Last segment of a robot hand's thumb. Datum: its hinge axis, with x towards the tip.

- The segment before it ends in a tongue 8 mm wide with a 6 mm radius, centred on the hinge. It is about 16 mm wide and 16 mm thick overall.
- Hinge pin: 3.05 mm, 14.3 mm long, with a head 5.5 x 1.2 mm that starts 6.8 mm from the middle. It turns freely in the tongue and must sit tight in your part.
- A return spring round the pin has a straight leg, 0.6 mm thick and 10 mm long, that points to the tip 1.55 mm off centre (to the left, seen from the palm side with the tip up) and 3.25 mm towards the back.
- A braided tendon, 0.8 mm, arrives 4.5 mm to the palm side of the hinge. It ends in a 3 mm knot that must be easy to tie. It pulls with up to 130 N.

The tip closes by up to 80 degrees from straight, stops when straight, and pinches against a finger. It should look like a thumb, about 30 mm long. Indoors; ten a year.

A rounded tip with a fork and an inner channel suits PA12 powder. The pin's hole is reamed to 3 mm and the spring's hole drilled to 1 mm, since both are too fine to trust to the print.

The root is a fork with an 8.6 mm gap, 0.3 mm clear on each side of the tongue. On the palm side the gap is open for closing. On the back it is solid from the hinge line forward, which gives the stop when the thumb is straight. Pockets of 5.7 mm sink the pin's head on either side.

A 1.8 mm channel leads the tendon from the hinge to a point 24 mm out. There a 3.6 mm hole, open to the palm side, lets the knot be tied outside and drawn in. The knot bears on the step between 3 and 1.8 mm: 130 / 4.5 = 29 MPa, which nylon holds. The tip ends 31 mm from the hinge.

The model, in CadQuery:

```python
"""Thumb tip."""

import math
import cadquery as cq

CORD_D = 0.8
CHANNEL_D = 1.8
THUMB_TIP_ROWS = [(-9, 8, -8, 8), (2, 8.2, -8, 8), (12, 7.6, -7.2, 7), (21, 7.6, -6.6, 7), (26, 6.2, -5.4, 5.2), (30, 3.6, -3.4, 2.6), (31, 1.6, -2, 0.8)]
CHEEK_END_R, TONGUE_R, TONGUE_W, HINGE_PLAY = 8, 6, 8, 0.4
TENDON_ARMS = (5.5, 4.5, 3.5)
SPRING_DS = (7.5, 6.5, 5.5)
SPRING_TURNS = 5
SPRING_PITCH = 0.62
SPRING_LEG = 10
SPRING_HOLE = 1
PIN_D = 3
PIN_HEAD = (5.5, 1.2)
PIN_HEAD_Y = 6.8
SIDES = (-1, 1)


def polar(r, angle):
    return r * math.cos(math.radians(angle)), r * math.sin(math.radians(angle))


def oval(half_w, half_h, n, angle):
    """The point of a full oval that lies at this angle."""
    c, s = polar(1, angle)
    return polar((abs(c / half_w) ** n + abs(s / half_h) ** n) ** (-1 / n), angle)


def channel_z(grade):
    """A tendon bears on the palm's side of its channel."""
    return TENDON_ARMS[grade] - (CHANNEL_D - CORD_D) / 2


def channel(d, start, end):
    """A straight round tool from a start to an end."""
    way = cq.Vector(*end) - cq.Vector(*start)
    return cq.Solid.makeCylinder(d / 2, way.Length, cq.Vector(*start), way)


def even(rows, count):
    """Rows at even steps, on curves that pass through the given ones and never overshoot them."""
    steps = [math.hypot(b[0] - a[0], max(abs(v - u) for u, v in zip(a[1:5], b[1:5]))) for a, b in zip(rows, rows[1:])]
    rates = [[(v - u) / h for u, v in zip(a, b)] for a, b, h in zip(rows, rows[1:], steps)]
    slopes = [rates[0], *([2 * p * q / (p + q) if p * q > 0 else 0 for p, q in zip(a, b)] for a, b in zip(rates, rates[1:])), rates[-1]]
    for i in range(count):
        s, k = i * sum(steps) / (count - 1), 0
        while k < len(steps) - 1 and s > steps[k]:
            s, k = s - steps[k], k + 1
        t, h = s / steps[k], steps[k]
        yield [(1 + 2 * t) * (1 - t) ** 2 * a + t * (1 - t) ** 2 * h * p + t * t * (3 - 2 * t) * b + t * t * (t - 1) * h * q for a, b, p, q in zip(rows[k], rows[k + 1], slopes[k], slopes[k + 1])]


def body(rows, count=16):
    """A smooth solid along x through rows of (x, y0, y1, z0, z1, fullness)."""
    wires = []
    for x, y0, y1, z0, z1, n in even(rows, count):
        unit = [oval(1, 1, n, a - 100) for a in range(0, 360, 15)]
        points = [cq.Vector(x, (y0 + y1) / 2 + u * (y1 - y0) / 2, (z0 + z1) / 2 + v * (z1 - z0) / 2) for u, v in unit]
        edge = cq.Edge.makeSpline(points, periodic=True, parameters=list(range(len(points) + 1)))
        wires.append(cq.Wire.assembleEdges([edge]))
    return cq.Workplane(obj=cq.Solid.makeLoft(wires))


SPRING_Y = SPRING_TURNS * SPRING_PITCH / 2


def cut_fork(part, grade):
    slot, half = TONGUE_R + HINGE_PLAY, TONGUE_W / 2 + 0.3
    ends = (
        cq.Workplane("XZ")
        .polyline([(0, -16), (0, 16), (-12, 16), (-12, -16)])
        .close()
        .extrude(12, both=True)
        .cut(cq.Workplane("XZ").circle(CHEEK_END_R - 0.2).extrude(12, both=True))
    )
    gap = (
        cq.Workplane("XZ")
        .polyline([(0, -16), (0, 0), (slot, 0), (slot, 16), (-12, 16), (-12, -16)])
        .close()
        .extrude(half, both=True)
        .union(cq.Workplane("XZ").circle(slot).extrude(half, both=True))
    )
    pin = cq.Workplane("XZ").circle(PIN_D / 2).extrude(12, both=True)
    spring_leg = (
        cq.Workplane("YZ", origin=(0, SPRING_Y, -SPRING_DS[grade] / 2))
        .circle(SPRING_HOLE / 2)
        .extrude(SPRING_LEG + 0.5)
    )
    part = part.cut(ends).cut(gap).cut(pin).cut(spring_leg)
    for side in SIDES:
        head = (
            cq.Workplane("XZ", origin=(0, side * PIN_HEAD_Y, 0))
            .circle((PIN_HEAD[0] + 0.2) / 2)
            .extrude(-side * 4)
        )
        part = part.cut(head)
    return part


def segment(rows):
    return body([(x, -w, w, z0, z1, 3.2 if x < 5 else 2.6) for x, w, z0, z1 in rows], count=14)


def knot_place(rows):
    return rows[-1][0] - 7, 0, 1.5


rows = THUMB_TIP_ROWS
grade = 1

part = cut_fork(segment(rows), grade)
part = part.cut(channel(CHANNEL_D, (2, 0, channel_z(grade)), knot_place(rows)))
knot = cq.Workplane("XY", origin=(knot_place(rows)[0], 0, 10)).circle(3.6 / 2).extrude(-14)
part = part.cut(knot)  # takes the tendon's stopper knot

result = part
```
